In this drill rig's feed cylinder the rod stands still and the barrel travels 1,455 mm along it. With its foot as datum, the rod stands on a bed plate, passes a 170.2 mm hole in a deck from 180 to 280 mm, and ends at 1,930 mm on the floor of the piston's 170 mm socket. Ten M20 screws on a 120 mm circle hold each end, and reach 40 mm into the foot and 37 mm into the top. A gland with a 170.02 mm bearing runs on it, as high as 1,890 mm; its seal measures 167.5 mm inside when free. Load is 2,155 kN in compression and 1,360 kN in tension, with wet rock dust outside. The yearly need is 24.

Compression governs the section, and the seals govern the surface. A solid 170 mm bar has 19,556 mm² left where the ten M20 holes cross it, so 2,155 kN gives 110 MPa. As a strut 1,930 mm long with its top free to sway, it buckles at 5.6 MN, 2.6 times the load.

It is sawn from 42CrMo4 bar, tapped, hardened to 32 HRC, ground to 169.9 mm and hard-chromed back to size. Chrome resists the grit that gets past the wiper.

In tension each screw carries 136 kN. The threads are 46 mm deep, so neither set of screws bottoms. A chamfer 8 mm long and 2.4 mm deep at each end brings the tip down to 165.1 mm, under the seal's free 167.5 mm, so the lip slides on without being cut.

CAD program (CadQuery, mm):

```python
"""Thrust rod."""

import math
import cadquery as cq

PITCH = {3: 0.5, 5: 0.8, 6: 1, 8: 1.25, 10: 1.5, 12: 1.75, 16: 2, 20: 2.5, 24: 3, 30: 3.5}
POINT = 0.3
DOWN = (0, 0, -1)
RIGHT = (1, 0, 0)


def ring_of(pcd, count, first=0.0):
    """Places on a bolt circle."""
    return [(pcd / 2 * math.cos(a), pcd / 2 * math.sin(a)) for a in (math.radians(first + 360 * k / count) for k in range(count))]


FEED_UP = 880
BED_Z = 190
BED_T = 100
BED_TOP = BED_Z + BED_T
BARREL_Z = 1230
ROD_D = 170
GLAND_IN = 70
SEAL_LEAD = (2.4, 8)
ROD_SCREWS = ring_of(120, 10)
PISTON_Z = BARREL_Z + GLAND_IN + FEED_UP
PISTON_SOCKET = 40
ROD_TOP = PISTON_Z + PISTON_SOCKET


def turned(*profile):
    """A body of revolution from (diameter, z) corners, about the Z axis."""
    return cq.Workplane("XZ").polyline([(d / 2, z) for d, z in profile]).close().revolve(360, (0, 0), (0, 1))


def tapped(d, at, depth, on):
    """Blind tapped holes in a face (a workplane whose normal leaves the metal): thread, tap drill and its point."""
    core, end = d - PITCH[d], depth + 3 * PITCH[d]
    tool = turned((0, 0), (d, 0), (d, -depth), (core, -depth), (core, -end), (0, -end - POINT * core)).val()
    return on.pushPoints(at).eachpoint(lambda loc: tool.moved(loc), True)


def top(z):
    return cq.Workplane("XY", origin=(0, 0, z))


def under(z):
    return cq.Workplane(cq.Plane((0, 0, z), RIGHT, DOWN))


def chromed_bar(d, length, inward, lead):
    ground = d - 0.1
    return turned((0, 0), (ground - 2 * inward, 0), (ground, lead), (ground, length - lead), (ground - 2 * inward, length), (0, length))


length = ROD_TOP - BED_TOP
result = (
    chromed_bar(ROD_D, length, *SEAL_LEAD)
    .cut(tapped(20, ROD_SCREWS, 46, top(length)))
    .cut(tapped(20, ROD_SCREWS, 46, under(0)))
)
```
